This piece closes one quarter of a drone's body, between two 8 mm arms at 45 degrees either side of it, and shelters a speed controller at each end. Measured from the body's centre, the floor and deck are 35 mm apart and end 79.5 mm out on the flat and 76.5 mm on the arms' lines. A 6 mm standoff stands 66 mm along each arm and 15.5 mm beside its centre line. An 8 x 10 mm spoke passes through the middle at half height, with a few 2 mm leads on each side. Each controller, 42 x 24 x 6.4 mm, lies on the arm's face from 56 to 98 mm out, and its motor leads leave outward. From 80 mm out, the arm's 35 mm depth shrinks by 0.22 mm per millimetre. Rotor wash blows down beyond 85 mm and should cool the controllers. The wall carries no flight load; 240 are needed a year.

Two hollow covers joined by a thin curved wall would need side cores in a mould, so I sinter the piece in PA12 powder, which needs no supports. The wall is 2.4 mm thick and 34.7 mm high. That is 0.3 mm less than the gap, so that the plates seat on the arms and not on the print.

A boss with a 6.4 mm bore threads over each standoff and locates the wall without screws. The covers run out to 105 mm, into the wash, and are open at the end for the motor leads. Inside, 2.7 mm of air remains over the controller. Six leaning louvres, 1.8 mm wide, cut through each cover's outer skin and run over its edges to let the air through.

The spoke passes an 8.5 x 10.5 mm window, and a 21 x 6 mm slot across it leaves room for leads on both sides. Both ends are alike, so one shape serves all four quarters.

The model, in CadQuery:

```python
"""Body wall. The rear quarter of the wall, between two arms, with half a root cover at each end; z = 0 is the centre plane."""

import cadquery as cq
from math import cos, radians, sin, sqrt, tan

PLAY = 0.2  # between a cover and the arm's face
PRINT_PLAY = 0.3  # between a printed piece and what it fits
BODY_H = 35
DECK_FLAT, DECK_DIAGONAL, DECK_CORNER = 79.5, 76.5, 20
STANDOFF_R, STANDOFF_T, STANDOFF_D = 66, 15.5, 6  # along the arm, beside it, diameter
ARM_T = 8
ARM_SHOULDER = 80
ARM_NECK = 193
ARM_TIP_H = 10
BRACE_W = 8
BRACE_H = ARM_TIP_H
WALL_T, WALL_INSET, WALL_BLEND, BOSS_D = 2.4, 0.5, 6, 9.4
COVER_END, COVER_T, COVER_SKIN, COVER_EDGE = 105, 15.5, 1.8, 2
LOUVRES, LOUVRE_FIRST, LOUVRE_PITCH, LOUVRE_W, LOUVRE_LEAN, LOUVRE_FIELD = 6, 78, 4.6, 1.8, 18, (80.5, 102)
CABLE_SLOT_L, CABLE_SLOT_W, CABLE_SLOT_Z = 21, 6, 1


def turned(x, y, angle):
    a = radians(angle)
    return x * cos(a) - y * sin(a), x * sin(a) + y * cos(a)


def arm_half_height(r):
    return BODY_H / 2 - (BODY_H - ARM_TIP_H) / 2 * (r - ARM_SHOULDER) / (ARM_NECK - ARM_SHOULDER)


def edge_at(point):
    return cq.selectors.NearestToPointSelector((*point, 0))


flat, diagonal, face = DECK_FLAT - WALL_INSET, DECK_DIAGONAL - WALL_INSET, ARM_T / 2 + PLAY
beside_arm = cq.Plane(origin=(0, 0, 0), xDir=(1, 1, 0), normal=(1, -1, 0))  # x out along the arm, y up, z away from its face
corner, root = (flat, diagonal * sqrt(2) - flat), turned(diagonal, -COVER_T, 45)
inner_flat, inner_diagonal = flat - WALL_T, diagonal - WALL_T
inner_corner = (inner_flat, inner_diagonal * sqrt(2) - inner_flat)
high, low = (BODY_H - PRINT_PLAY) / 2, arm_half_height(COVER_END) - PRINT_PLAY / 2  # so that the plates seat on the arms


def rounded_edge(e):
    p = beside_arm.toLocalCoords(e.Center())
    return (p.x > COVER_END - 0.1 and p.z > face + 1) or (p.z > COVER_T - 0.1 and p.x > inner_diagonal + 1)


cover = (
    cq.Workplane(beside_arm)
    .workplane(offset=face)
    .polyline([(inner_diagonal, -high), (ARM_SHOULDER, -high), (COVER_END, -low), (COVER_END, low), (ARM_SHOULDER, high), (inner_diagonal, high)])
    .close()
    .extrude(COVER_T - face)
    .edges()
    .filter(rounded_edge)
    .fillet(COVER_EDGE)
)

plan = (
    cq.Workplane("XY", origin=(0, 0, -high))
    .polyline([
        (inner_flat, 0), (flat, 0), corner, root,
        turned(ARM_SHOULDER + WALL_BLEND / 2, -COVER_T, 45), turned(ARM_SHOULDER + WALL_BLEND / 2, 1 - COVER_T, 45),
        turned(inner_diagonal, 1 - COVER_T, 45), inner_corner,
    ])
    .close()
    .extrude(2 * high)
    .edges(edge_at(corner)).fillet(DECK_CORNER - WALL_INSET)
    .edges(edge_at(inner_corner)).fillet(DECK_CORNER - WALL_INSET - WALL_T)
    .edges(edge_at(root)).fillet(WALL_BLEND)
)

# a boss threads on the standoff
standoff = cq.Plane(origin=(*turned(STANDOFF_R, -STANDOFF_T, 45), -high), xDir=(1, 1, 0), normal=(0, 0, 1))
boss = (
    cq.Workplane(standoff).circle(BOSS_D / 2).extrude(2 * high)
    .union(cq.Workplane(standoff).rect(diagonal - STANDOFF_R - 1, WALL_T, centered=(False, True)).extrude(2 * high))
    .cut(cq.Workplane(standoff).circle(STANDOFF_D / 2 + 0.2).extrude(2 * high))
)
wall = cover.union(plan.union(boss))

# room for a speed controller
high, low = high - COVER_SKIN, low - COVER_SKIN
wall = wall.cut(
    cq.Workplane(beside_arm)
    .polyline([(inner_diagonal - 1, -high), (ARM_SHOULDER, -high), (COVER_END + 1, -low), (COVER_END + 1, low), (ARM_SHOULDER, high), (inner_diagonal - 1, high)])
    .close()
    .extrude(COVER_T - COVER_EDGE - 0.4)
)

# louvres, which run over the cover's edges
lean = tan(radians(LOUVRE_LEAN))
for r in (LOUVRE_FIRST + i * LOUVRE_PITCH for i in range(LOUVRES)):
    top, bottom = min(BODY_H / 2, (r - LOUVRE_FIELD[0]) / lean), max(-BODY_H / 2, (r - LOUVRE_FIELD[1]) / lean)
    middle = (top + bottom) / 2
    wall = wall.cut(
        cq.Workplane(beside_arm)
        .workplane(offset=COVER_T - COVER_EDGE - 0.5)
        .pushPoints([(r - lean * middle, middle)])
        .slot2D((top - bottom) / cos(radians(LOUVRE_LEAN)) + LOUVRE_W, LOUVRE_W, 90 + LOUVRE_LEAN)
        .extrude(COVER_T / 2)
    )

wall = wall.union(wall.rotate((0, 0, 0), (1, 0, 0), 180))

# the spoke, and a cable on each side of it
wall = wall.cut(
    cq.Workplane("YZ", origin=(flat, 0, 0)).rect(BRACE_W + 0.5, BRACE_H + 0.5).extrude(-2 * WALL_T)
).cut(
    cq.Workplane("YZ", origin=(flat, 0, CABLE_SLOT_Z)).slot2D(CABLE_SLOT_L, CABLE_SLOT_W).extrude(-2 * WALL_T)
)

result = wall
```
